The upright of a wearable arm support stands on the wearer's hip and must lean with the trunk. This part is the foot of the upright and turns in a plastic socket.

- Datum: the centre of the socket's hollow sphere, 16.2 mm in diameter.
- The socket's rim lies 12 mm above the datum. The upright must lean 20° every way, and the part's stem then rests on the rim.
- The socket's mouth is cut for a stem 7 mm thick.
- The upright is a flat bar, 6 mm thick and 12 mm wide. It starts 18.5 mm above the datum.
- Two 3 mm cross holes go through the bar's thickness, 22.5 and 29 mm up.
- Load: 60 N down and 17 N sideways.
- Outdoor use, -20 to 40 °C, with grinding dust.
- Two for each support, 800 a year.

Everything here is round except the joint to the bar, so the part is turned from 6061-T6 bar. It is then slotted and cross-drilled.

The ball is 16 mm, which leaves 0.1 mm all round in the socket. The neck is 7 mm thick, to suit the mouth, and runs up to 14.5 mm before it widens. Leaned by 20°, its upper end is still 14.5 cos 20° - 3.5 sin 20° = 12.4 mm up, just clear of the rim. A shorter neck would jam its cone there. The sideways load bends the neck's upper end with 17 x 14.5 / 33.7 mm³ = 7 MPa, and the downward load adds under 2 MPa, or about 10 MPa at full lean.

A cone leads to a 12 mm shank, as wide as the bar. The slot is 6.3 mm wide and open at the top, so the bar drops in with 0.3 mm of play. It leaves two cheeks 2.85 mm thick at the middle. Both 3 mm pins pass through cheeks and bar, and two of them keep the bar from rocking.

The model, in FreeCAD:

```python
"""Ball end."""

import FreeCAD as App
import Part
from FreeCAD import Vector

BALL_D = 16
BALL_NECK = 7
SHANK_D, SHANK = 12, (14.5, 33)
SHANK_PINS, SHANK_PIN_D = (22.5, 29), 3
ROD_SLOT = 6.3
ROD_FOOT = 18.5
BALL_END_PROFILE = [(BALL_NECK / 2, (BALL_D ** 2 - BALL_NECK ** 2) ** 0.5 / 2), (BALL_NECK / 2, SHANK[0]), (SHANK_D / 2, SHANK[0] + 2.5),
                    (SHANK_D / 2, SHANK[1] - 0.5), (SHANK_D / 2 - 0.5, SHANK[1]), (0, SHANK[1])]

points = [Vector(0, r, z) for r, z in BALL_END_PROFILE]
bottom = Vector(0, 0, -BALL_D / 2)
ball = Part.Arc(bottom, Vector(0, BALL_D / 2, 0), points[0]).toShape()
outline = Part.makePolygon(points + [bottom])
profile = Part.Face(Part.Wire([ball] + outline.Edges))
end = profile.revolve(Vector(0, 0, 0), Vector(0, 0, 1), 360)

# The slot runs out past the shank on both sides
slot = Part.makeBox(ROD_SLOT, 2 * SHANK_D, SHANK[1], Vector(-ROD_SLOT / 2, -SHANK_D, ROD_FOOT))
end = end.cut(slot)
for z in SHANK_PINS:
    end = end.cut(Part.makeCylinder(SHANK_PIN_D / 2, 2 * SHANK_D, Vector(-SHANK_D, 0, z), Vector(1, 0, 0)))

result = end
Part.show(result)
```
